Power and data reach a robot's turning camera head through a slip ring. This part holds the ring's still half under the hollow pan shaft. Datum: pan axis, at the lower ends of the two bearing walls that it hangs from.

- Walls: M3 threads at (32.1,-30) and (32.1,23), opening downward.
- Slip ring, fitted from below: flange 44 across with three M3 clearance holes on a 35 circle, at 60, 180 and 300 degrees. Its turning stub, 12 across at the tip, passes up into the shaft.
- The shaft ends 1 above the datum.
- Load: the ring's 30 g and its slight drag, as the head turns endlessly.
- Inside a closed ring of cameras, dry.
- The ring must come off without disturbing the head.
- 200 needed each year.

The shaft ends just above, and both walls stand to one side, so a flat plate reaching across from them is enough. It is laser-cut and needs no bend.

Mild steel of 3 mm is chosen for its threads. The slip ring's screws come from below and need M3 threads in the plate itself; 3 mm gives one full diameter of engagement, and steel stands repeated removal. Zinc plating keeps it from rusting. The ring's weight is no issue at this thickness.

The hole in the middle is 15 across: the stub's 12 mm tip passes through with 1.5 all round. Two 3.4 holes take the screws to the walls.

The outline is wide at the walls, 65 on that edge, and narrows to 46 beyond the ring, where it leaves 5 mm outside the farthest thread.

The part in CadQuery (millimetres):

```python
"""Slip ring plate."""

import cadquery as cq

CLEAR = {2.5: 2.9, 3: 3.4, 4: 4.5, 5: 5.5, 6: 6.6, 8: 9}  # clearance holes
WORM_X = 32.1
STEPPER_Y = -35
SLIP_PLATE_HOLES = [(WORM_X, -30), (WORM_X, 23)]
SLIP_PLATE_T = 3

plate = (
    cq.Workplane("XY")
    .polyline([(-24, -23), (WORM_X + 6, STEPPER_Y - 1), (WORM_X + 6, 29), (-24, 23)])
    .close()
    .extrude(-SLIP_PLATE_T)
    .edges("|Z and <X")
    .fillet(12)
    .edges("|Z and >X")
    .fillet(4)
    .faces(">Z")
    .workplane(origin=(0, 0, 0))
    .hole(15)
    .polarArray(35 / 2, 60, 360, 3)
    .hole(3)
    .pushPoints(SLIP_PLATE_HOLES)
    .hole(CLEAR[3])
)

result = plate
```
